In a robot's sprung wheel drive, this part ends the upward travel. It hangs under a 4 mm steel plate, which has a 7 mm hole for an M6 x 16 screw from above. With the plate's underside as zero, the drive's flat top lies 77 mm below at rest and may rise by 15 mm before it touches. A rubber buffer, 25 mm in diameter and 8 mm thick, is glued to the part's lower end and takes the contact. When the loaded robot tips over a crest, half its weight can land here; allow 1.9 kN with shock. 240 are needed a year.

The length follows from the stack: 77 less 15 of travel and 8 of rubber leaves 54 mm. The load is pure compression, so a plain round post will do. I make it from 25 mm 6061 bar, which gives the buffer its full face to be glued to. The stress is 1,900 / 491 = 4 MPa, so the diameter is set by the buffer and not by strength.

The bar's own surface stays as it is. The lathe only faces both ends and taps one, which suits a part whose only exact size is its length. The M6 thread is 15 mm deep: the screw passes the 4 mm plate and reaches 12 mm in, two diameters, and does not bottom. A blind thread leaves the lower face whole for the glue.

The model, in CadQuery:

```python
"""Bump post. z = 0 is its lower face, where the buffer is glued; the plate's underside lies at z = 54."""

import math
import cadquery as cq

PITCH = {3: 0.5, 4: 0.7, 5: 0.8, 6: 1, 8: 1.25, 10: 1.5, 12: 1.75}
CORE = {3: 2.5, 4: 3.3, 5: 4.2, 6: 5, 8: 6.8, 10: 8.5, 12: 10.2}
CARRIER_TOP = 115
BUMP = 15
ROD_TOP = 192
BUFFER_D = 25
BUFFER_T = 8
BUMP_POST_THREAD = 15
BUMP_POST_Z = CARRIER_TOP + BUMP + BUFFER_T
BUMP_POST_L = ROD_TOP - BUMP_POST_Z


def core_depth(size, depth):
    return depth + 3 * PITCH[size]


def tap(size, depth):
    """Blind tapped holes, with the core hole and the drill's point below the thread."""
    point = CORE[size] / 2 / math.tan(math.radians(59))
    return (
        cq.Workplane("XZ")
        .polyline([
            (0, 0),
            (size / 2, 0),
            (size / 2, -depth),
            (CORE[size] / 2, -depth),
            (CORE[size] / 2, -core_depth(size, depth)),
            (0, -core_depth(size, depth) - point),
        ])
        .close()
        .revolve(360, (0, 0), (0, 1))
    )


post = (
    cq.Workplane("XY")
    .circle(BUFFER_D / 2)
    .extrude(BUMP_POST_L)
    .cut(tap(6, BUMP_POST_THREAD).translate((0, 0, BUMP_POST_L)))
)

result = post
```
